We need 400 covers a year for the folding joints of a drone's arms. Each turns 90° with the joint, keeps spray and fingers off a 41.5 mm spring round the 35 mm arm tube, and stops that tube from turning while it slides 8 mm. Distances run outward along the tube from above the pivot, which lies 27 mm below the tube's axis. The cover is fixed to a flange at 17 mm by four 2.9 mm tapping screws, ±45 mm across and ±6.5 mm up. It meets a hub face 116 mm wide, 6.1 mm outward of the pivot and reaching from 12.5 mm below it to 55.7 mm above, upright while the tube rises 6°; the hub's lower plate edge passes 14 mm from the pivot. A collar on the tube, 42 mm across with a 38 mm bright end, carries a screw head 5.5 mm wide at 97 mm. The bright end reaches 113 mm when locked and must show then, but disappear when the tube is pushed in.

The shape is a thin funnel, open at its wide end, so it can be moulded in PA6-GF30 and drawn along the arm with a two-part tool and no slides. Glass-filled nylon keeps a thin shell stiff and holds tapping screws.

The mouth, about 115 by 73 mm, is cut 6° off square to stand parallel to the hub with a 0.6 mm gap. The shell then narrows to a 62 mm sleeve that ends at 110 mm. Walls are mostly 1.5 mm, and the sleeve tapers 0.6° for release.

A clearance of 17 mm radius round the pivot lets the lower edge swing past the hub plate, which comes within 14 mm.

The shell alone does not keep spray out: its mouth stands open about 7 mm above the hub's top, and the clearance round the pivot leaves a slot about 9 mm wide underneath and up to 11 mm at the sides. So each cover carries a seal of soft closed-cell foam 10 mm thick, 112 by 71 mm, with a 40 mm hole for the joint's 42 mm sleeve and four 6 mm holes for the screw bosses. It is bonded inside the cover, flush with the ends of the bosses at 17 mm, where the shell measures about 111 by 69 mm inside and squeezes its edges. It shuts the spring off from these openings, turns with the joint and stays 3 mm clear of the hub plate, which comes no further than 14 mm from the pivot. Water that creeps in past the collar runs down to the foam, and drains through the end hole when the arm is folded down.

Inside, two thin ribs straddle the collar's screw head with about 0.2 mm of play on each side. They key the tube yet let it slide. The end hole is 38.8 mm: the bright collar stands 3 mm out when locked, and sinks 5 mm below the end when pushed in. Four tapered bosses with 12 mm pilot holes take the screws.

The part in build123d (millimetres):

```python
"""Boot. The cover that folds with the knuckle; its two ribs key the tube against turning."""

from math import cos, radians, sin, tan
from build123d import *

PILOT = 2.3
CORNER_W = 116
DIHEDRAL = 6
PIVOT_UP = 10.5
PIVOT_DROP = 27
PUSH = 8
KNUCKLE_UNDER = 22
KNUCKLE_FRONT = 17  # the flange; a foam seal, 10 thick, is bonded into the boot from here outward
KNUCKLE_END = 62
SPRING_L = 31
COLLAR_D = 42
COLLAR_L = 8
KEY_X = KNUCKLE_END + SPRING_L + COLLAR_L / 2
MARK_D = 38
MARK_PLAY = 0.8
BOOT_ROWS = [(0, 116, 74, 8), (22, 114, 72, 10), (58, 65, 63, 24)]  # x, width, height, corner
BOOT_D, BOOT_END, BOOT_WALL, BOOT_GAP, BOOT_RELIEF, BOOT_DRAFT = 62, 110, 1.5, 0.6, 17, 0.6
BOOT_BOSS = 6
BOOT_PILOT = 12
BOOT_GRID = (90, 13)
KEY_RIBS = 7.2
CORNER = (PIVOT_DROP - KNUCKLE_UNDER + PIVOT_UP * sin(radians(DIHEDRAL))) / cos(radians(DIHEDRAL))  # the plate's edge stops the folded arm
ON_PIVOT = Rot(0, -DIHEDRAL, 0) * Pos(0, 0, PIVOT_DROP)
BOOT_MOUTH, BOOT_PIVOT = Plane(ON_PIVOT.inverse() * Pos(CORNER + BOOT_GAP, 0, 0) * Rot(0, 90, 0)), ON_PIVOT.inverse() * Rot(90, 0, 0)
CUT = Mode.SUBTRACT
OUT = Rot(0, 90, 0)


def at(frame, x=0, y=0, z=0):
    return tuple((frame * Pos(x, y, z)).position)


def way(frame, x=0, y=0, z=0):
    return tuple((Vector(at(frame, x, y, z)) - frame.position).normalized())


def grid(w, l, x=0, y=0):
    return [(x + i * w / 2, y + j * l / 2) for i in (-1, 1) for j in (-1, 1)]


BOOT_SCREWS = grid(*BOOT_GRID)


def outline(points, plane=Plane.XY, radius=0):
    """A closed sketch through (u, v) or (u, v, corner radius)."""
    with BuildSketch(plane) as sketch:
        Polygon(*[p[:2] for p in points], align=None)
        for p in points:
            if r := p[2] if len(p) > 2 else radius:
                fillet(sketch.vertices().sort_by_distance((*p[:2], 0))[0], r)
    return sketch.sketch


def rounded(w, l, r, plane=Plane.XY, centre=(0, 0)):
    with BuildSketch(plane) as sketch:
        with Locations(centre):
            RectangleRounded(w, l, r)
    return sketch.sketch


def turn(points, frame=Location(), mode=Mode.ADD):
    """Revolves (radius, z) about the frame's z."""
    revolve(frame * outline(points, Plane.XZ), Axis(at(frame), way(frame, z=1)), mode=mode)


def rod(d, z0, z1, frame=Location(), mode=Mode.ADD):
    with Locations(frame * Pos(0, 0, (z0 + z1) / 2)):
        Cylinder(d / 2, abs(z1 - z0), mode=mode)


def boot_skin(t=0):
    """The boot's outside, or its inside for a wall of t."""
    waist, r = BOOT_ROWS[-1][0], BOOT_D / 2 - t
    with BuildPart() as part:
        loft([rounded(w - 2.4 * t, h - 2 * t, corner - t, Plane.YZ.offset(min(x, waist - t))) for x, w, h, corner in BOOT_ROWS], ruled=True)
        turn([(0, waist - 2 * t), (r, waist - 2 * t), (r - (BOOT_END - waist) * tan(radians(BOOT_DRAFT)), BOOT_END - 1.4 * t, 4 - t), (0, BOOT_END - 1.4 * t)], OUT)
        split(bisect_by=BOOT_MOUTH)
    return part.part


slope, start = tan(radians(BOOT_DRAFT)), KEY_X - PUSH - 5
with BuildPart() as inside:
    for y, z in BOOT_SCREWS:
        turn([(0, KNUCKLE_FRONT), (BOOT_BOSS / 2, KNUCKLE_FRONT), (BOOT_BOSS / 2 + 40 * slope, KNUCKLE_FRONT + 40), (0, KNUCKLE_FRONT + 40)], Pos(0, y, z) * OUT)
    for y in (-KEY_RIBS / 2, KEY_RIBS / 2):
        ends = [(x, 1 + 2 * (x - start) * slope, COLLAR_D / 2 + 0.8 - (x - start) * slope) for x in (start, BOOT_END - 1)]
        loft([outline([(y - w / 2, low), (y + w / 2, low), (y + w / 2, BOOT_D), (y - w / 2, BOOT_D)], Plane.YZ.offset(x)) for x, w, low in ends])
    add(boot_skin(BOOT_WALL / 2), mode=Mode.INTERSECT)
with BuildPart() as part:
    add(boot_skin())
    add(boot_skin(BOOT_WALL), mode=CUT)
    add(inside.part)
    rod(2 * BOOT_RELIEF, -CORNER_W, CORNER_W, BOOT_PIVOT, CUT)
    rod(MARK_D + MARK_PLAY, BOOT_END - 5, BOOT_END, OUT, CUT)
    for y, z in BOOT_SCREWS:
        turn([(0, KNUCKLE_FRONT), (PILOT / 2 + 0.1, KNUCKLE_FRONT), (PILOT / 2 - 0.05, KNUCKLE_FRONT + BOOT_PILOT), (0, KNUCKLE_FRONT + BOOT_PILOT)], Pos(0, y, z) * OUT, CUT)

result = part.part
```
